- Keeps hose water out of the holes behind a round handle bezel on a flat stainless door.
- Datum: the handle's axis. All holes behind the bezel lie within a radius of 23.5 mm.
- The bezel's rim has a recess 1.2 mm deep. Its outer wall stands at a radius of 27.8 mm, and its flat pressing face runs inward to 25.4 mm, where the bezel becomes hollow.
- Two screws pull the bezel down until its rim meets the door.
- Alkaline foam and hosing every day; IP65.
- 4,000 a year.

The rim bottoms on the door, so the recess sets the squeeze and the screws cannot crush the seal. A 1.5 mm sheet pressed into 1.2 mm is squeezed by 20%. EPDM stands up to water and alkaline cleaner.

The ring is 55.2 mm outside, 0.2 mm clear of the recess wall all round. The pressing face alone is only 2.4 mm wide, and so narrow a ring is hard to cut and handle. The web is therefore 3.1 mm, which a steel-rule die cuts cleanly. The extra width reaches inward under the hollow bezel. The bore of 49 mm still leaves 1 mm of door between the ring and the outermost hole.

The part in OpenSCAD (millimetres):

```openscad
// Bezel gasket.

$fn = 192;

SEAL_R = 27.6;
SEAL_W = 3.1;
SEAL_T = 1.5;
eps = 0.01;

bore = 2 * (SEAL_R - SEAL_W);
outside = 2 * SEAL_R;
height = SEAL_T;

difference() {
    cylinder(d = outside, h = height);
    translate([0, 0, -eps])
        cylinder(d = bore, h = height + 2 * eps);
}
```
